This cup holds the limb in a forearm prosthesis. Datum: forearm axis, z = 0 at the wrist, negative toward the elbow, x toward the elbow's crook.

- Limb, x by y: 54 x 61 mm at z -165, 56 x 71 at -200, 56 x 77 at -240. Grip above the elbow's bones, z -256, both sides.
- A 40 mm soft pad under the limb's end has its back at z -120 and takes 100 N.
- Wrist end: a 54 x 57 mm rebate at z -142, floor at -118.2.
- Two frames, tied together at -x, surround it, 62 x 77 mm inside at z -200, with grooves 4.2 wide and 2.7 deep at -152. A 7.8 mm rib at x = 0 breaks each groove. A lace at +x draws each in by 3 to 4 mm, and the cup must follow. Spread there, they release it for washing.
- Sensors, 34 x 17 mm, reach the skin at z -222 on both flanks.
- The mouth, with 7 mm soft trim, passes (x, z) 28, -232; -4, -277; -22, -268.
- 80 a year, each to its own scan, without tooling. The shop can't print rubber.

A closed nylon cup would be too stiff to follow the frames, so the shape has to supply the give. I sinter it in PA12 straight from the scan, lying down so that the staves bend along the layers, and tumble it smooth for the skin.

The wall is 2.75 mm. Twenty slits, 1.6 mm wide, divide it into staves. They run up into a spigot only 1.2 mm thick, which acts as the hinge and sits in the wrist end's rebate. That spigot is the weak place when no limb is inside. Shallow flutes outside leave 1.6 mm, and oval vents let air through.

A 4 mm bead locks into the frames' grooves. It stands only on the flanks, clear of the side where the frames don't open, so spreading them frees it. Two inward swellings grip above the elbow's bones. The closed end is 1.5 mm thick, with a 6 mm hole to push the pad out for washing.

The model, in build123d:

```python
"""Elbow socket. A closed, washable cup. Its staves hinge in the thin spigot: they give as the limb goes in, and as the lace draws the frames together."""

import functools
import math
from build123d import *

PLAY, BOND = 0.3, 0.1  # between printed pieces; glue line
ARM = [(-8, 31.8, 31.8), (-30, 32.6, 32.7), (-66, 33, 33.5), (-110, 34.5, 36), (-165, 36, 40), (-200, 37, 44.5), (-240, 37, 47.5), (-282, 36, 48)]
SOCKET_OUT = 6.25
SOCKET_IN = 9
FLUTE_FLOOR = 7.4
EASE = [(-8, 0.2), (-58, 0.2), (-142, 1.9), (-175, 0.2), (-282, 0.2)]
EASE_ACROSS = 0.35
ELBOW_EDGE = [(52, -212), (36, -217), (28, -232), (24, -258), (14, -275), (-4, -277), (-22, -268), (-36, -254), (-52, -240)]
FLARE_D, FLARE_DEPTH = 7, 7.4  # the socket's soft rim
SOCKET_JOINT, LAP, LAP_OUT, BEAD_Z, BEAD_W, BEAD_OUT, BEAD_GAP = -146, 8, 7.8, -152, 4, 3.6, 8
BEAD_TURNS = (18, 108)  # the elbow socket's bead lies on five staves of each flank, clear of the lace and of the tied side, where the frames don't open
CUP_Z, CUP_WALL, CUP_BLEND = -118.2, 1.5, 12  # the wrist socket's floor, and the elbow socket's closed end, which bears on it
END_PAD_D = 40
END_PAD_T = 6
END_PAD_DISH = 30
END_PAD_Z, END_PAD_H = CUP_Z - PLAY - CUP_WALL, END_PAD_T + END_PAD_D / 2 * math.tan(math.radians(END_PAD_DISH / 2))
CONDYLE_AT, CONDYLE_PAD = (-256, 95), [(0, 13, 17), (4, 9.5, 13), (5.5, 4, 6)]  # the socket's ears close in above the elbow's bones
FLUTES, FLUTE_W, VENT_PITCH = 20, 3.6, 16
SLIT_W = 1.6
SENSOR_AT = (-222, 98)
SENSOR = (34, 17)
SUBTRACT = Mode.SUBTRACT


def sin(angle):
    return math.sin(math.radians(angle))


def cos(angle):
    return math.cos(math.radians(angle))


def polar(radius, angle):
    return radius * cos(angle), radius * sin(angle)


def both_sides(half):
    return [*half, *((-u, v) for u, v in reversed(half))]


def block(x0, x1, y0, y1, z0, z1):
    return Solid.make_box(abs(x1 - x0), abs(y1 - y0), abs(z1 - z0), Plane((min(x0, x1), min(y0, y1), min(z0, z1))))


def rod(d, start, end):
    way = Vector(end) - Vector(start)
    return Solid.make_cylinder(d / 2, way.length, Plane(origin=start, z_dir=way))


def disc(d, z0, z1, x=0, y=0):
    return rod(d, (x, y, z0), (x, y, z1))


def prism(plane, corners, start, end, radius=0):
    """An outline on the plane, with rounded corners, extruded from start to end along the plane's normal."""
    face = Face(Wire.make_polygon([plane.from_local_coords((*corner, start)) for corner in corners]))
    return Solid.extrude(face.fillet_2d(radius, face.vertices()) if radius else face, plane.z_dir * (end - start))


def tile(length, width, radius, z0, z1):
    return prism(Plane.XY, both_sides([(length / 2, -width / 2), (length / 2, width / 2)]), z0, z1, radius)


def smooth(rows, places, s):
    """The row at place s, on curves that pass through the given rows and never overshoot them."""
    rates = [[(v - u) / (q - p) for u, v in zip(a, b)] for a, b, p, q in zip(rows, rows[1:], places, places[1:])]
    slopes = [rates[0], *([2 * p * q / (p + q) if p * q > 0 else 0 for p, q in zip(a, b)] for a, b in zip(rates, rates[1:])), rates[-1]]
    k = sum(s > p for p in places[1:-1])
    h = places[k + 1] - places[k]
    t = (s - places[k]) / h
    return [(1 + 2 * t) * (1 - t) ** 2 * a + t * (1 - t) ** 2 * h * p + t * t * (3 - 2 * t) * b + t * t * (t - 1) * h * q
            for a, b, p, q in zip(rows[k], rows[k + 1], slopes[k], slopes[k + 1])]


def oval(z, x0, x1, y0, y1, mid, front, back, hollow=0):
    """A closed section, widest at y = mid. front and back say how full its halves are: 2 an ellipse, 5 nearly square."""
    points = []
    for angle in range(60, 420, 15):
        n, deep = (back, y1 - mid) if sin(angle) > 0 else (front, mid - y0)
        u, v = polar((abs(cos(angle)) ** n + abs(sin(angle)) ** n) ** (-1 / n), angle)
        points.append(Vector((x0 + x1) / 2 + (x1 - x0) / 2 * u, mid + deep * v + (v < 0) * hollow * math.exp(-9 * u * u), z))
    return Wire([Edge.make_spline(points, periodic=True, parameters=list(range(len(points) + 1)))])


def mound(rows):
    """A solid through ellipses (z, half length, half width)."""
    return Solid.make_loft([oval(z, -a, a, -b, b, 0, 2, 2) for z, a, b in rows])


def arm_point(z, turn, depth=0, eased=False):
    (_, a, b), (_, ease) = (smooth(rows, [-row[0] for row in rows], -z) for rows in (ARM, EASE))
    return Vector((a - depth - eased * ease * EASE_ACROSS) * cos(turn), (b - depth - eased * ease) * sin(turn), z)


def arm_row(z, depth, eased=False):
    return z, arm_point(z, 0, depth, eased).X, arm_point(z, 90, depth, eased).Y


def on_arm(z, turn, depth=0):
    """A place at that depth under the forearm's outside, which ARM gives: its z points outward and its x toward the wrist."""
    along = arm_point(z + 1, turn) - arm_point(z - 1, turn)
    normal = (arm_point(z, turn + 1) - arm_point(z, turn - 1)).cross(along)
    return Location(Plane(origin=arm_point(z, turn), x_dir=along, z_dir=normal)) * Pos(0, 0, -depth)


@functools.cache
def arm_skin(depth=0, eased=False):
    top, bottom, count = ARM[0][0], ARM[-1][0], 20 if eased else 10
    return mound([arm_row(bottom + (top - bottom) * k / count, depth, eased) for k in range(count + 1)])


def arm_length(depth, z0, z1, eased=False):
    return arm_skin(depth, eased) & block(-70, 70, -70, 70, z0, z1)


def arm_groove(turn, z0, z1, width, depth, eased=False):
    """A groove that follows the forearm from z0 to z1, its floor at that depth."""
    side, count = Vector(*polar(width / 2, turn + 90)), max(round(abs(z1 - z0) / 15), 2)
    ends = [(arm_point(z, turn, depth, eased), arm_point(z, turn, -3)) for z in (z0 + (z1 - z0) * k / count for k in range(count + 1))]
    return Solid.make_loft([Wire.make_polygon([floor - side, floor + side, top + side, top - side]) for floor, top in ends])


def elbow_line(back):
    """Points of the elbow's edge as seen from the side, or of a line so far back from it."""
    rim = Edge.make_spline([Vector(x, -70, z) for x, z in ELBOW_EDGE])
    return [rim @ (k / 24) + (rim % (k / 24)).cross(Vector(0, -back, 0)) for k in range(25)]


def elbow_opening(back):
    """What lies beyond that line."""
    line = elbow_line(back)
    corners = [line[-1], Vector(line[-1].X, -70, -300), Vector(line[0].X, -70, -300), line[0]]
    return Solid.extrude(Face(Wire([Edge.make_spline(line), *map(Edge.make_line, corners, corners[1:])])), (0, 140, 0))


def mouth_stations(count=48):
    """Planes across the socket's mouth, just beyond the frames' ends. Their y runs through the wall."""
    line, way = elbow_line(FLARE_D / 2), []
    for turn in range(0, 360, 10):
        z, = smooth([[at.Z] for at in line], [-at.X for at in line], -arm_point(SENSOR_AT[0], turn, FLARE_DEPTH).X)
        way.append(arm_point(z, turn, FLARE_DEPTH))
    loop = Edge.make_spline(way, periodic=True)
    stations = [(loop @ (k / count), loop % (k / count)) for k in range(count)]
    return [Plane(origin=at, x_dir=heading.cross(Vector(at.X, at.Y)), z_dir=heading) for at, heading in stations]


def vent(z, turn):
    return on_arm(z, turn, SOCKET_OUT) * Solid.extrude(Face(Wire([Edge.make_ellipse(2.8, 0.9)])), (0, 0, -5.5))


def sensor_place(side):
    return on_arm(SENSOR_AT[0], side * SENSOR_AT[1])


def bead(z, play=0, eased=False, zone=None):
    """It locks a socket in the frames' grooves, and its two gaps keep it from turning. With the frames spread at the lace, the elbow socket comes out for washing."""
    band = arm_length(BEAD_OUT - play, z - BEAD_W / 2 - play, z + BEAD_W / 2 + play, eased)
    return (band & zone if zone else band).cut(block(play - BEAD_GAP / 2, BEAD_GAP / 2 - play, -70, 70, -300, 0))


FLUTE_TURNS = [360 * (k + 0.5) / FLUTES for k in range(FLUTES)]


def condyle_pad(side):
    return on_arm(CONDYLE_AT[0], side * CONDYLE_AT[1], SOCKET_OUT + 1.5) * OVER * mound(CONDYLE_PAD)


def socket_grooves():
    """The elbow socket's flutes, slits, and openings. The slits run out at the mouth, save those that stop at a sensor's panel."""
    start, rim = BEAD_Z - BEAD_W, elbow_opening(FLARE_D + 2)
    flutes, slits, openings = [], [], [sensor_place(side) * tile(SENSOR[0] + 1, SENSOR[1] + 2, 4.5, -15, 0) for side in (-1, 1)]

    def end_of(turn, past=0):
        if abs(abs(turn - 180) - (180 - SENSOR_AT[1])) < 27:
            return SENSOR_AT[0] + SENSOR[0] // 2 + 4
        return next(z for z in range(start, -300, -1) if rim.is_inside(arm_point(z, turn, SOCKET_OUT))) - past

    for k, turn in enumerate(FLUTE_TURNS):
        between = turn - FLUTE_TURNS[0]
        flutes.append(arm_groove(turn, end_of(turn), start, FLUTE_W, FLUTE_FLOOR, True))
        slits.append(arm_groove(between, max(end_of(between, 60), ARM[-1][0]), SOCKET_JOINT + LAP - 1, SLIT_W, SOCKET_IN + 3, True))
        openings += [vent(z, turn) for z in range(start - 7 - VENT_PITCH // 2 * (k % 2), end_of(turn) + 5, -VENT_PITCH)]
    return flutes, slits, openings


def limb():
    """The room for the limb. Its end rounds off into the end pad's dish without a step."""
    rim, r, bottom = END_PAD_Z - END_PAD_H, END_PAD_D / 2 - BOND, ARM[-1][0] - 1
    top, a, b = arm_row(rim - CUP_BLEND * cos(END_PAD_DISH), SOCKET_IN, True)
    rows = [arm_row(bottom + (top - bottom) * k / 20, SOCKET_IN, True) for k in range(21)]
    for turn in ((90 - END_PAD_DISH) * k / 3 for k in (1, 2, 3)):
        share = (1 - cos(turn)) / (1 - sin(END_PAD_DISH))
        rows.append((top + CUP_BLEND * sin(turn), a + (r - a) * share, b + (r - b) * share))
    return mound(rows).cut(*map(condyle_pad, (-1, 1)))


@functools.cache
def socket_shell():
    spigot, end, mouth = SOCKET_JOINT + LAP, END_PAD_D / 2 + CUP_WALL, mouth_stations()
    trim = [Edge.make_spline([plane.from_local_coords((0, y)) for plane in mouth], periodic=True, parameters=list(range(len(mouth) + 1))) for y in (-4, 4)]
    ends = [2 * arm_point(BEAD_Z, turn, BEAD_OUT, True) for turn in BEAD_TURNS]
    flanks = [prism(Plane.XY, [(0, 0), *((at.X, side * at.Y) for at in ends)], -300, 0) for side in (-1, 1)]
    with BuildPart() as shell:
        add([arm_length(SOCKET_OUT, -300, SOCKET_JOINT, True), arm_length(LAP_OUT, SOCKET_JOINT, spigot, True)])
        add([mound([arm_row(spigot, LAP_OUT + BOND, True), (END_PAD_Z + CUP_WALL, end, end)]), *(bead(BEAD_Z, eased=True, zone=flank) for flank in flanks)])
        add([limb(), disc(END_PAD_D, END_PAD_Z - END_PAD_H - 1, END_PAD_Z), disc(6, END_PAD_Z, CUP_Z)], mode=SUBTRACT)  # with the pad's seat, and a hole to push it out by
    return max(shell.part.split(Face.make_surface_from_curves(*trim), Keep.ALL), key=lambda part: part.volume)


OVER = Rot(180, 0, 0)

shell, grooves = socket_shell(), socket_grooves()
with BuildPart() as socket:
    add(shell)
    for cuts in grooves:
        add(cuts, mode=SUBTRACT)

result = socket.part
```
